Two of these in each fibre cleaver, 40,000 a year, support bare 0.125 mm glass from below while a softer pad presses on it with about 3.5 N. Each sits on a zinc carrier 4 mm wide, in a notch 6.4 mm long between two horns; measured from the carrier's foot, the notch's floor is at 1.8 mm, the horns end at 2.8 mm, and the pad's face must be at 3.75 mm, because a blade passing 6.5 mm to one side is set only 0.05 mm above it. The glass crosses the notch 1.6 mm to either side of its middle.

The face height matters most here, so nothing of loose thickness may enter it. I transfer-mould the pad straight on to the primed carrier, with the carrier's foot resting on the tool. The mould then sets the 3.75 mm, and there is no sheet tolerance or glue line.

The material is NBR of 80 Shore A. It is harder than the pad above, which therefore takes most of the squeeze, and this face stays near its height.

The pad fills the notch lengthwise, 6.4 mm, so both glass lines lie 1.6 mm inside its ends. It is 3 mm wide, which leaves 0.5 mm of the carrier free on each side for the mould to close on. The rubber is 1.95 mm thick, and the contact pressure is 3.5/(3 × 6.4) = 0.18 MPa.

The model, in CadQuery:

```python
"""Lower pad."""

import cadquery as cq

SEAT = 28.5  # height of the carrier's foot in the whole cleaver, as PAD_TOP is that of the pad's face
PAD = (3, 6.4)
PAD_TOP = 32.25
LOWER_CLAMP_H = PAD_TOP - SEAT
CARRIER_BED = 1.8
CARRIER_TOP = 2.8


def pad_section(height):
    """A pad in y, z, from the carrier's foot; it fills the notch between the carrier's horns."""
    half = [(PAD[1] / 2, CARRIER_BED), (PAD[1] / 2 + 0.05, CARRIER_TOP), (PAD[1] / 2, height)]
    return half + [(-y, z) for y, z in half[::-1]]


height = LOWER_CLAMP_H

result = cq.Workplane("YZ").polyline(pad_section(height)).close().extrude(PAD[0] / 2, both=True)
```
